Each digit of a prosthetic hand hinges on a block that is screwed to the hand's frame. We need 250 a year.

Datum: centre of the hinge pin, 3 mm across and 16 long, along y; x forward, z to the back of the hand. The frame's floor is at z −9.5, in a lane 16.6 wide. An M3 screw comes up at x −10, with 4.5 mm for thread, and a 3 mm dowel at x −16.

On the pin sits a gear wheel that must not turn. Its heel, 1.7 x 4 mm, rests at z −4.6, 3.65 mm behind the pin. In front, an M2.5 x 4 set screw must push on it at (1.6, −3.4), 25° forward of z, on a line 2.9 mm from the pin. Outside it swings the digit's bracket, 12 mm wide, which stops on z −4.6 at both ends. When the digit is closed, the collar round its root comes up to z −7.8 under the block's front, at x 0.7, and its cover and tendon pass close in front.

A 1.2 mm tendon drops from the wheel at x −5.2, y 2, and loops round a 2 x 6 mm pin, which is fitted from below. The thumb has no tendon, and its block stands on a swivel's flange, 13 mm across round the M3 screw, instead of in a lane.

A push on the fingertip presses the heel down with 13.5 N m; a blow on the digit's back gives 8.3 N m.

The fingertip's load presses the heel down with 13.5 N m / 3.65 mm = 3.7 kN, over 500 MPa on its small face. I mill the block from 7075-T6; one such overload may still dent it, which a test must show. A blow puts 8.3 N m / 2.9 mm = 2.9 kN on the set screw, of which 2.7 mm of thread bear.

Two cheeks stand 12.3 mm apart, which leaves the bracket 0.15 mm a side. Each is 2.1 mm thick and holds the pin in a press fit. The flat between them, at z −4.6, carries the wheel's heel and stops the bracket at both ends.

Below that flat the root is 4.9 mm thick, and 2.9 mm at the raised nose. It carries the M3 thread, the dowel's hole and the leaning set screw. Behind the cheeks the block narrows to a 12 mm tail with rounded corners.

The tendon passes through a 4.2 x 1.5 mm slot. Its pin lies across in a pocket under the block, 2.9 mm deep, clear of the frame's floor.

CAD program (build123d, mm):

```python
"""Knuckle block."""

from build123d import *

CORNER_R = 3.1
WHEEL_SIDE = 1.35
WHEEL_FLAT = 4.6
DRUM_D = 9.2
DRUM_GROOVE = 1.3
JACK_SCREW = (2.5, 4)
JACK_LEAN = 25
JACK_LEVER = 2.9
JACK_POINT = 2.4
PIN_D = 3
PRESS = 0.02
BLOCK_W, BLOCK_FOOT, BLOCK_TAIL, TAIL_W, CHEEK_R, CHEEK_FOOT, FORK_W, BLOCK_SCREW_X, BLOCK_DOWEL_X = 16.5, 9.5, -19, 12, 4.3, -7, 12.3, -10, -16
CORD_D = 1.2
BLOCK_NOSE, NOSE_R = [(-2.3, -BLOCK_FOOT), (-1.3, -7.5), (3.2, -7.5)], 2.5  # clear of the closed finger's collar, cover and tendon
TOGGLE, TOGGLE_SLOT, TOGGLE_POCKET = (2, 6), (4.2, 1.5), (2.5, 7.4, 2.9)  # the pin in the tendon's rear eye, the eye's slot, and the pin's pocket under the block
ALONG_Y = Rot(-90, 0, 0)
FLIP = Rot(180, 0, 0)
BASE = (Align.CENTER, Align.CENTER, Align.MIN)


def rounded_outline(corners):
    """A face through (x, y) or (x, y, corner radius)."""
    with BuildSketch() as outline:
        Polygon(*[c[:2] for c in corners], align=None)
        for x, y, *radius in corners:
            if radius:
                fillet(outline.vertices().sort_by_distance((x, y, 0))[0], radius[0])
    return outline.sketch


DRUM_Y, DRUM_R = WHEEL_SIDE + DRUM_GROOVE / 2, (DRUM_D + CORD_D) / 2  # the tendon's middle on the drum
TOGGLE_AT = (-DRUM_R, DRUM_Y, TOGGLE_POCKET[2] - TOGGLE[0] / 2 - BLOCK_FOOT)
JACK_SEAT = Rot(0, JACK_LEAN, 0) * Pos(JACK_LEVER, 0, -JACK_POINT - JACK_SCREW[1]) * FLIP  # the set screw's outer end; z points outward


def block_profile():
    """Side view of the knuckle block: the floor is the stop at both ends of the travel."""
    with BuildSketch() as side:
        with BuildLine():
            rear = PolarLine((0, 0), CHEEK_R, 125, mode=Mode.PRIVATE) @ 1
            front = PolarLine((0, 0), CHEEK_R, -15, mode=Mode.PRIVATE) @ 1
            ThreePointArc(front, (0, CHEEK_R), rear)
            Polyline(rear, (CHEEK_FOOT, 0.3), (CHEEK_FOOT, -WHEEL_FLAT), (BLOCK_TAIL, -WHEEL_FLAT), (BLOCK_TAIL, -BLOCK_FOOT), *BLOCK_NOSE, front)
        make_face()
        for corner, radius in (((CHEEK_FOOT, 0.3), 2), ((CHEEK_FOOT, -WHEEL_FLAT), CORNER_R), (BLOCK_NOSE[1], CORNER_R), (BLOCK_NOSE[2], NOSE_R)):
            fillet(side.vertices().sort_by_distance((*corner, 0))[0], radius)
    return side.sketch


def block_plan():
    """Plan of the knuckle block: full width at the cheeks, a narrow round tail."""
    half, tail = BLOCK_W / 2, TAIL_W / 2
    return rounded_outline([(6, -half), (6, half), (CHEEK_FOOT - 2, half), (CHEEK_FOOT - 4.5, tail, 5), (BLOCK_TAIL, tail, 5), (BLOCK_TAIL, -tail, 5), (CHEEK_FOOT - 4.5, -tail, 5), (CHEEK_FOOT - 2, -half)])


side, plan = block_profile(), block_plan()
with BuildPart() as block:
    extrude(Plane.XZ * side, BLOCK_W / 2, both=True)
    extrude(plan, BLOCK_FOOT + 1, both=True, mode=Mode.INTERSECT)
    with Locations((0, 0, -WHEEL_FLAT)):
        Box(30, FORK_W, 10, align=BASE, mode=Mode.SUBTRACT)
    with Locations(ALONG_Y):
        Hole((PIN_D - PRESS) / 2)
    with Locations((BLOCK_SCREW_X, 0, 0)):
        Hole(3 / 2)  # M3
    with Locations((BLOCK_DOWEL_X, 0, 0)):
        Hole((PIN_D - PRESS) / 2)  # for an m6 dowel
    with Locations(JACK_SEAT):
        Hole(JACK_SCREW[0] / 2)  # M2.5
    with BuildSketch(Plane.XY.offset(-BLOCK_FOOT)):  # the tendon runs straight up from its eye to the drum
        with Locations(TOGGLE_AT[:2]):
            SlotOverall(*TOGGLE_SLOT)
    extrude(amount=BLOCK_FOOT, mode=Mode.SUBTRACT)
    with BuildSketch(Plane.XY.offset(-BLOCK_FOOT)):
        with Locations(TOGGLE_AT[:2]):
            SlotOverall(TOGGLE_POCKET[1], TOGGLE_POCKET[0], rotation=90)
    extrude(amount=TOGGLE_POCKET[2], mode=Mode.SUBTRACT)

result = block.part
```
